The cross member of a 4 m gantry cutter, 200 a year. Datum is its middle: x along, y rearward, z up.

- Ends: flat feet underneath, six M16 cap screws each at x = ±1,945, ±2,012 and ±2,079, y = ±78, tightened from above.
- Front: welded seats reaching z = ±109 carry two 3,700 mm guides, M6 every 230.9 mm at z = ±97, and a rack, M5 at z = 80.5. Two limit flags sit on M5 at x = -1,530 and 1,878, z = -66, and the console's cable leaves at x = -2,060, z = -30.
- Top: mast near x = -1,990, rope pulleys at x = ±1,895, stops and a drag chain, all on M5 to M8 screws.
- Rear: cabinet on M8 at x = -2,050 and -1,650, z = ±70; three M8 posts; gas fittings on M5; the earth screw, M4 at x = -2,099, z = 0.

Motor cables run along it, out of the sparks, and leave downward at x = ±2,012. Guides and beam may weigh 300 kg. Two carriages of 30 kg may sag it by 0.1 mm at mid-span.

Everything is fixed to one of four faces and the cables want a tunnel, so a closed square tube is the natural form. I take 250 × 250 × 8 mm S235, sawn to 4,230 mm. Its 16 mm corners leave each face flat to ±109 mm, exactly what the guide seats need. Cold-formed tube of this wall may come with corners up to 24 mm; the flat then ends at ±101 mm, and the seats' outer edges stand up to 1.4 mm off the tube, a gap that their weld must fill.

Its second moment is about 73 × 10⁶ mm⁴. Two carriages, 600 N in the middle of 4 m, sag it 600 × 4,000³ / (48 × 210,000 × 73 × 10⁶) = 0.05 mm. The tube weighs about 250 kg and the two guides 17 kg. The seats, feet and end frames welded to it add some 34 kg, which makes 301 kg: as drawn, the beam misses its limit by 1 kg, and by more if the tube is rolled heavy. The wall must come down to 6.3 mm. The tube then weighs about 200 kg and everything together 251 kg, the sag is 600 × 4,000³ / (48 × 210,000 × 58 × 10⁶) = 0.07 mm, and an M8 thread still gets five turns. The foot screws must then be 35 mm long instead of 40, or they would run through the pedestal's 19 mm pad and meet the plate under it before they clamp.

The 8 mm wall takes the M4, M5, M6 and M8 threads directly, so no nuts are needed inside. Only the guides and the rack hold in their seats, 8 and 11 mm thick; there the holes in the wall just let the tap run through. The foot screws sit on the tube's floor. Above each is a 26 mm hole in the top, which passes the 24 mm head and the key. The mast's foot then covers two of these holes. Rubber plugs must close the other ten, also the one just beside that foot at x = -2,079, y = 78, and lids close the tube's ends, or sparks would reach the cables. The same 26 mm size serves for the cable holes. The length leaves 36 mm beyond the last foot screw.

The part in build123d (millimetres):

```python
"""Beam."""

import math
from build123d import *

X = Vector(1, 0, 0)
Y = Vector(0, 1, 0)
Z = Vector(0, 0, 1)
CUT = Mode.SUBTRACT
CLEAR = {3: 3.4, 4: 4.5, 5: 5.5, 6: 6.6, 8: 9, 10: 11, 12: 13.5, 16: 17.5}


def grid(xs, ys, zs):
    """Every point with these coordinates; a single number stands for itself."""
    xs, ys, zs = ([v] if isinstance(v, (int, float)) else v for v in (xs, ys, zs))
    return [Vector(x, y, z) for x in xs for y in ys for z in zs]


def both(v, middle=0):
    return (middle - v, middle + v)


def row(count, step, middle=0):
    return [middle + (k - (count - 1) / 2) * step for k in range(count)]


CUT_X = 3200
OVERRUN = 10
GAUGE = 4000
BUFFER_H = 10
PINION_TEETH = 20
LONG = dict(module=2, rack_teeth=160, racks=5, rack_w=25, rack_h=30,
            frame=86, holes=69.6, pilot=73, bolt=6, reducer=88, motor=114, motor_shaft=14,  # 86 mm stepper flange
            shaft=16, shaft_l=74, key=5, key_top=10, hub=29.8, hub_from=-16, teeth_from=-53, teeth_to=-78, set_screw=6,
            spring=26, wire=3.5, coils=9, free=90, fitted=62, float=5)
CROSS = dict(module=1.5, rack_teeth=196, racks=4, rack_w=17, rack_h=17,
             frame=57, holes=47.14, pilot=38.1, bolt=4, reducer=55, motor=76, motor_shaft=8,  # 57 mm stepper flange
             shaft=12, shaft_l=48, key=4, key_top=7.5, hub=25, hub_from=-14, teeth_from=-32, teeth_to=-47, set_screw=5,
             spring=16, wire=2.8, coils=7, free=44, fitted=35, float=2)
for _drive in (LONG, CROSS):
    _drive["radius"] = _drive["module"] * PINION_TEETH / 2
    _drive["rack_l"] = _drive["rack_teeth"] * math.pi * _drive["module"]
    _drive["rack_holes"] = row(4, _drive["rack_l"] / 4)
    _drive["rack_at"] = row(_drive["racks"], _drive["rack_l"])
    _drive["rack_screws"] = row(4 * _drive["racks"], _drive["rack_l"] / 4)
    _drive["set_at"] = (_drive["hub_from"] + _drive["teeth_from"]) / 2
    _drive["corners"] = grid(both(_drive["holes"] / 2), both(_drive["holes"] / 2), 0)
ROLLER_W = 16
ROLLER_GAP = 4
BEAM_BOLTS = grid((-55, 12, 79), both(78), 0)
CABLE_X, HOLE_D = 12, 26
BEAM, BEAM_WALL, BEAM_R, BEAM_END = 250, 8, 16, 2115
HALF = BEAM / 2
GUIDE_IN = 87
SHAFT_Y = -137
GUIDE_SCREW_Z = 97
GUIDE_SCREWS = CROSS["rack_screws"]  # the rack's pitch, so that all seats are alike
SEAT_T = 8
CROSS_SCREW_Z = GUIDE_IN - 6.5
FLAME_X = -535
CROSS_LEFT = -1645
CROSS_ENDS = (CROSS_LEFT - OVERRUN, CROSS_LEFT + CUT_X + OVERRUN)
CROSS_FLAG_Z = -66
CROSS_FLAG_L = 50
CROSS_FLAG_SCREWS = both(12)
MAST_AT = Vector(-1990, 80, HALF)
MAST_SCREWS = grid(both(55), (-26, 20), 0)
SHEAVES = grid(both(1895), -80, HALF)
POSTS = (-1225, 317, 1630)
POST_FOOT_Z = 100
POST_SCREWS = grid(both(30), 0, -48)
CHAIN_AT = Vector(-94, -3, HALF + 19)
CHAIN_PITCH = 45
CHAIN_LINKS, CHAIN_LOWER, CHAIN_BEND = 47, 27, 8  # links in all, links on the beam, and hinges in the half turn
CHAIN_RISE = CHAIN_PITCH / math.tan(math.pi / CHAIN_BEND / 2)
CHAIN_SCREWS = grid(32, both(17), 0)
TRAY_X = -640
TRAY_Z = -95
TRAY_SCREWS = grid(row(3, 560), 0, 45)
REGULATORS, REGULATOR_Z, SOCKET_AT = (-1500, -1420, -1340), 45, Vector(-600, HALF, 20)
INTERFACE_AT, UNIT_SCREWS = SOCKET_AT + X * 150, grid(both(28), 0, 0)
CONSOLE_HOLE, CHAIN_HOLE = Vector(-2060, -HALF, -30), Vector(0, 16, HALF)
PLATE_W = 210
PLATE_BACK = SHAFT_Y - ROLLER_W / 2 - ROLLER_GAP
CLOSED_UP = PLATE_W
LINK_W = 50
CROSS_STOP_Y = -80
CROSS_STOP_AT = (CROSS_ENDS[0] - LINK_W / 2 - BUFFER_H, CROSS_ENDS[1] + CLOSED_UP + LINK_W / 2 + BUFFER_H)
CROSS_STOP_SCREWS = grid((22, 37), 0, 0)
CROSS_SWITCHES = grid((140, 88), PLATE_BACK, CROSS_FLAG_Z)
CROSS_FLAGS = (CROSS_LEFT + CROSS_SWITCHES[0].X - CROSS_FLAG_L / 2, CROSS_LEFT + CUT_X + CLOSED_UP + CROSS_SWITCHES[1].X + CROSS_FLAG_L / 2)
SHELF_Z = 319
CHAIN_END = CHAIN_AT + Vector((CHAIN_LINKS + 1 - CHAIN_BEND - 2 * CHAIN_LOWER) * CHAIN_PITCH - FLAME_X, SEAT_T, CHAIN_RISE)
CHAIN_FEET = Vector(CHAIN_AT.X, CHAIN_AT.Y, HALF), Vector(CHAIN_END.X, CHAIN_END.Y, SHELF_Z)
CABINET_AT = Vector(-1850, HALF, 119)
CABINET_BOLTS = grid(both(200), both(70, -CABINET_AT.Z), 0)
CABINET_HOLES = grid((-20, 30), -CABINET_AT.Z, 0)
BEAM_EARTH = Vector(249, -CABINET_AT.Z, 0)


def aim(at, way, x_dir=None):
    """A place whose z points along way."""
    way = Vector(way)
    return Location(Plane(origin=at, x_dir=x_dir or (Y if abs(way.X) > 0.9 else X), z_dir=way))


def rod(d, spots, way, length, mode=Mode.ADD):
    with Locations(*[aim(p, way) for p in (spots if isinstance(spots, list) else [spots])]):
        Cylinder(d / 2, length, align=(Align.CENTER, Align.CENTER, Align.MIN), mode=mode)


def hole(d, spots, way, depth):
    rod(d, spots, way, depth, CUT)


def moved(spots, by):
    return [Vector(p) + by for p in spots]


def prism(sketch, plane, start, end, mode=Mode.ADD):
    """The sketch laid on that plane, from start to end along the plane's normal."""
    extrude(plane.offset(start) * sketch, amount=end - start, dir=plane.z_dir, mode=mode)


def box_tube(w, h, wall, r):
    with BuildSketch() as sketch:
        RectangleRounded(w, h, r)
        RectangleRounded(w - 2 * wall, h - 2 * wall, r - wall, mode=CUT)
    return sketch.sketch


W = Plane.YZ


def at_ends(spots, z):
    """Points given from a rail's middle, at both ends of the beam."""
    return [Vector(s * (GAUGE / 2 + p.X), s * p.Y, z) for s in (-1, 1) for p in spots]


def in_cabinet(spots):
    return [Vector(CABINET_AT.X - p.X, HALF, CABINET_AT.Z + p.Y) for p in spots]


CROSS_STOPS = [Pos(x, CROSS_STOP_Y, HALF) * Rot(0, 0, turn) for x, turn in zip(CROSS_STOP_AT, (180, 0))]
GAS_UNITS = [*grid(REGULATORS, HALF, REGULATOR_Z), SOCKET_AT, INTERFACE_AT]

with BuildPart() as beam:
    prism(box_tube(BEAM, BEAM, BEAM_WALL, BEAM_R), W, -BEAM_END, BEAM_END)
    # Front: guides, rack, limit flags and the console's cable.
    hole(6, grid(GUIDE_SCREWS, -HALF, both(GUIDE_SCREW_Z)), Y, BEAM_WALL)
    hole(5, grid(CROSS["rack_screws"], -HALF, CROSS_SCREW_Z) + grid([x + s for x in CROSS_FLAGS for s in CROSS_FLAG_SCREWS], -HALF, CROSS_FLAG_Z), Y, BEAM_WALL)
    hole(HOLE_D, CONSOLE_HOLE, Y, BEAM_WALL)
    # Underside: foot bolts and motor cables
    hole(CLEAR[16], at_ends(BEAM_BOLTS, -HALF), Z, BEAM_WALL)
    hole(HOLE_D, at_ends([X * CABLE_X], -HALF), Z, BEAM_WALL)
    # Top: access to the foot bolts, mast, sheaves, stops and drag chain
    hole(HOLE_D, at_ends(BEAM_BOLTS, HALF) + [CHAIN_HOLE], -Z, BEAM_WALL)
    hole(8, moved(MAST_SCREWS, MAST_AT) + SHEAVES, -Z, BEAM_WALL)
    hole(6, [(stop * Pos(p)).position for stop in CROSS_STOPS for p in CROSS_STOP_SCREWS], -Z, BEAM_WALL)
    hole(5, moved(CHAIN_SCREWS, CHAIN_FEET[0]), -Z, BEAM_WALL)
    # Back: cabinet, festoon posts, hose tray and regulators
    hole(8, in_cabinet(CABINET_BOLTS) + [p + Vector(x, HALF, POST_FOOT_Z) for x in POSTS for p in POST_SCREWS], -Y, BEAM_WALL)
    hole(4, in_cabinet([BEAM_EARTH]), -Y, BEAM_WALL)
    hole(HOLE_D, in_cabinet(CABINET_HOLES) + [SOCKET_AT + X * 70], -Y, BEAM_WALL)
    hole(5, moved(TRAY_SCREWS, Vector(TRAY_X, HALF, TRAY_Z)) + [p + q for p in GAS_UNITS for q in UNIT_SCREWS], -Y, BEAM_WALL)

result = beam.part
```
